This part closes the underside of the central box girder of an 8 m, 90 t transfer cart, and a tug pulls the dead cart by its rear end. Measure x forward from the cart's middle and y from its middle line.

- Two upright webs stand on it, outer faces at y = ±75, ending at x = ±3,890. Their lower edges are 145 mm above the floor; stay above 100.
- At six places, cross flanges 25 mm thick are butt welded to its long edges and pull on them.
- Steered wheels sweep circles of 541 mm radius about y = ±650. Keep 20 mm clear.
- The drawbar's 35 mm pin stands upright at x = -3,935. The cart's end plate begins at x = -3,988.

Tension along the girder reaches 300 kN under test load, and the tug pulls with up to 32 kN. We build 12 a year.

The wheels leave 109 mm each side of the middle line, or 89 with the clearance. I make the flange 170 mm wide: 24 mm to the wheels, and a 10 mm land outside each web for its fillet weld.

The thickness is 25 mm, the same as the cross flanges, so the butt welds run flush on both faces. The section is 4,250 mm², and 300 kN gives 71 MPa, low for S355.

Rather than bolt on a towing bracket, I let the plate run on past the webs to x = -3,980 and put a 36 mm hole in it. There are 27 mm of steel behind the hole. Shearing out on two planes, 32 kN / (2 × 27 × 25) is 24 MPa. The rear corners are rounded to 45 mm, and the end stays 8 mm inside the end plate.

It is one flat laser-cut piece, 7,870 mm long, with no machining.

The model, in CadQuery:

```python
"""Spine flange. Its rear end is the eye for a drawbar."""

import cadquery as cq

LENGTH = 8000
LEDGE_W = 110
FLANGE_W = 170
FLANGE_T = 25
SPINE_END = LENGTH / 2 - LEDGE_W
TOW_X = -3935
TOW_D = 36
TOW_RIM = 45

flange = (
    cq.Workplane("XY", origin=(SPINE_END, 0, 0))
    .box(SPINE_END - TOW_X + TOW_RIM, FLANGE_W, FLANGE_T, centered=(False, True, False))
    .translate((-(SPINE_END - TOW_X + TOW_RIM), 0, 0))
    .edges("|Z and <X")
    .fillet(TOW_RIM)
    .cut(cq.Workplane("XY", origin=(TOW_X, 0, 0)).circle(TOW_D / 2).extrude(FLANGE_T))
)

result = flange
```
